On a small router this body slides sideways along two shafts and carries the whole vertical axis on its front. Datum: the drive screw's axis, mid-width; x right, y back, z up.

- Shafts of 12 mm at z = ±34, in four ball bushings 21 mm outside, 30 mm long.
- Drive nut at the right end: 18 mm body, oval flange 32 x 20 x 3 mm, two M3 screws 25 mm apart vertically, heads 3 mm high. Nothing may stand out of the end face, which is a stop.
- At the left stop a 20 mm coupling reaches 17 mm into the body.
- Plates above and below, 111.5 mm apart, at z = 65 and −46.5. Top: M4 at x = ±25, y = 2. Bottom: M4 at x = 0 and ±25, y = 15. Dowels of 3 mm at x = ±32 on both lines.
- The vertical slide passes at y = −14. Behind, a beam stands at y = 22, with a lip at y = 10 from z = 52 to 56.
- Width: 74 mm at most.
- Load: 30 N at the cutter, 124 mm below the axis.
- 1,500 a year.

The section is the same across the full width, so I extrude it in 6061 with cores for the three bores and machine the rest. All three are bored through in one set-up, which keeps the bushings of each shaft in line and both shafts parallel.

The front face is at y = −13, 1 mm behind the slide, leaving 2.5 mm of wall at the 21 mm bores. At the back a heel runs out to y = 20 to take the bottom screws, and the neck narrows to y = 9 to pass the beam's lip by 1 mm.

Two bushings butt at the middle of each shaft's bore, between circlip grooves. The nut's flange sits in an 8 mm recess: 3 mm flange and 3 mm heads leave 2 mm. At the left a 22 mm bore, 19 mm deep, swallows the coupling with 2 mm to spare.

Top and bottom are faced to 111.5 mm, with dowels pressed into both. Two shallow grooves cross the front.

CAD program (CadQuery, mm):

```python
"""X carriage."""

import math
import cadquery as cq

RIGHT = (1, 0, 0)
LEFT = (-1, 0, 0)
UP = (0, 0, 1)
DOWN = (0, 0, -1)
SIDES = (-1, 1)
PITCH = {2.5: 0.45, 3: 0.5, 4: 0.7, 5: 0.8, 6: 1.0}
DRILL_POINT = 140
LEAD_IN = 0.4
DOWEL_DRILL = 2.8
REAMER_ROOM = 0.5
DOWEL_PRESS = (2.99, 5.5)
COUPLING_D = 20
NUT_D = 18
NUT_FLANGE_L = 32
NUT_FLANGE_W = 20
NUT_HOLES = 25
NUT_TAP_DEPTH = 8
X_BUSH = (12, 21, 30)
X_CLIP = (22, 1)
CLIP_PLAY = 0.1
TABLE_TAP_DEPTH = 11
SMALL_TAP_DEPTH = 8
X_SHAFT_SPAN = 68
CARRIAGE_W = 74
CARRIAGE_FRONT, CARRIAGE_TOP, CARRIAGE_BOTTOM = -13, 65, -46.5
CARRIAGE_BACK, CARRIAGE_HEEL, CARRIAGE_NECK, HEEL_H = 13.5, 20, 9, 15
WAIST_Z, WAIST_DEPTH, WAIST_W = 20, 5, 3
X_NUT_RECESS, COUPLING_ROOM_D, COUPLING_ROOM_L = 8, COUPLING_D + 2, 19
NUT_RECESS_L, NUT_RECESS_W, NUT_RECESS_R = NUT_FLANGE_L + 1, NUT_FLANGE_W + 1, 7
CARRIAGE_BORES = [(CARRIAGE_W / 2, 0, s * X_SHAFT_SPAN / 2) for s in SIDES]
CARRIAGE_NUT_TAPS = [(CARRIAGE_W / 2 - X_NUT_RECESS, 0, s * NUT_HOLES / 2) for s in SIDES]
PLATE_SCREW_X, PLATE_DOWEL_X = (-25, 0, 25), 32
CARRIAGE_TOP_TAPS = [(x, 2, CARRIAGE_TOP) for x in PLATE_SCREW_X[::2]]
CARRIAGE_BOTTOM_TAPS = [(x, 15, CARRIAGE_BOTTOM) for x in PLATE_SCREW_X]
CARRIAGE_TOP_DOWELS, CARRIAGE_BOTTOM_DOWELS = ([(s * PLATE_DOWEL_X, *taps[0][1:]) for s in SIDES] for taps in (CARRIAGE_TOP_TAPS, CARRIAGE_BOTTOM_TAPS))


def turned(profile):
    """A body of revolution about z through (radius, z)."""
    return cq.Workplane("XZ").polyline(profile).close().revolve(360, (0, 0, 0), (0, 1, 0))


def placed(tool, points, out):
    return cq.Compound.makeCompound([tool.val().moved(cq.Plane(p, normal=out).location) for p in points])


def holes(points, out, d, depth):
    """Plain or flat-bottomed holes; out is the way that their mouths face."""
    return placed(turned([(0, 0), (d / 2, 0), (d / 2, -depth), (0, -depth)]), points, out)


def seats(points, out, d, depth):
    """Bores with a lead-in at the mouth."""
    return placed(turned([(0, 0), (d / 2 + LEAD_IN, 0), (d / 2, -LEAD_IN), (d / 2, -depth), (0, -depth)]), points, out)


def tap_drill(m, depth):
    """Diameter and full depth of the hole under a blind thread."""
    return round(m - PITCH[m], 2), round(depth + 3 * PITCH[m], 1)


def tapped(points, out, m, depth):
    d, drilled = tap_drill(m, depth)
    point = d / 2 / math.tan(math.radians(DRILL_POINT / 2))
    return placed(turned([(0, 0), (m / 2, 0), (m / 2, -depth), (d / 2, -depth), (d / 2, -drilled), (0, -drilled - point)]), points, out)


def clip_grooves(points, out, clip):
    return holes(points, out, clip[0], clip[1] + CLIP_PLAY)


def dowel_holes(points, out, fit):
    """Blind holes, drilled deeper than they are reamed."""
    (d, depth), core, drilled = fit, DOWEL_DRILL / 2, fit[1] + REAMER_ROOM
    point = core / math.tan(math.radians(DRILL_POINT / 2))
    return placed(turned([(0, 0), (d / 2, 0), (d / 2, -depth), (core, -depth), (core, -drilled), (0, -drilled - point)]), points, out)


def carriage_section():
    """In (y, z), about the X screw: three bosses, a heel for the bottom plate and a neck that passes the beam's lip. Both plates' faces are milled from stock."""
    shoulder, heel = X_SHAFT_SPAN / 2 + X_BUSH[1] / 2 + 3, CARRIAGE_BOTTOM + HEEL_H
    waists = [(CARRIAGE_FRONT + depth, z + rise) for z in (WAIST_Z, -WAIST_Z)
              for depth, rise in ((0, WAIST_W / 2 + WAIST_DEPTH), (WAIST_DEPTH, WAIST_W / 2), (WAIST_DEPTH, -WAIST_W / 2), (0, -WAIST_W / 2 - WAIST_DEPTH))]
    back = [(CARRIAGE_HEEL, heel), (CARRIAGE_BACK, heel + CARRIAGE_HEEL - CARRIAGE_BACK), (CARRIAGE_BACK, shoulder - CARRIAGE_BACK + CARRIAGE_NECK), (CARRIAGE_NECK, shoulder)]
    return [(CARRIAGE_FRONT, CARRIAGE_BOTTOM), (CARRIAGE_HEEL, CARRIAGE_BOTTOM), *back, (CARRIAGE_NECK, CARRIAGE_TOP), (CARRIAGE_FRONT, CARRIAGE_TOP), *waists]


def make_x_carriage():
    half = CARRIAGE_W / 2
    carriage = (
        cq.Workplane("YZ")
        .polyline(carriage_section()).close()
        .extrude(half, both=True)
        .edges("|X and (not(<Z or >Z))").fillet(1)
    )
    for s in SIDES:
        carriage = (
            carriage
            .cut(seats([(s * half, y, z) for _, y, z in CARRIAGE_BORES], (s, 0, 0), X_BUSH[1], half))
            .cut(clip_grooves([(s * X_BUSH[2], y, z) for _, y, z in CARRIAGE_BORES], (-s, 0, 0), X_CLIP))
        )
    # the nut's flange lies under the end face
    nut_recess = (
        cq.Workplane("YZ", origin=(half, 0, 0))
        .rect(NUT_RECESS_W, NUT_RECESS_L)
        .extrude(-X_NUT_RECESS)
        .edges("|X").fillet(NUT_RECESS_R)
    )
    return (
        carriage
        .cut(nut_recess)
        .cut(seats([(half - X_NUT_RECESS, 0, 0)], RIGHT, NUT_D, CARRIAGE_W))
        .cut(holes([(-half, 0, 0)], LEFT, COUPLING_ROOM_D, COUPLING_ROOM_L))
        .cut(tapped(CARRIAGE_NUT_TAPS, RIGHT, 3, NUT_TAP_DEPTH))
        .cut(tapped(CARRIAGE_TOP_TAPS, UP, 4, TABLE_TAP_DEPTH))
        .cut(tapped(CARRIAGE_BOTTOM_TAPS, DOWN, 4, SMALL_TAP_DEPTH))
        .cut(dowel_holes(CARRIAGE_TOP_DOWELS, UP, DOWEL_PRESS))
        .cut(dowel_holes(CARRIAGE_BOTTOM_DOWELS, DOWN, DOWEL_PRESS))
    )


result = make_x_carriage()
```
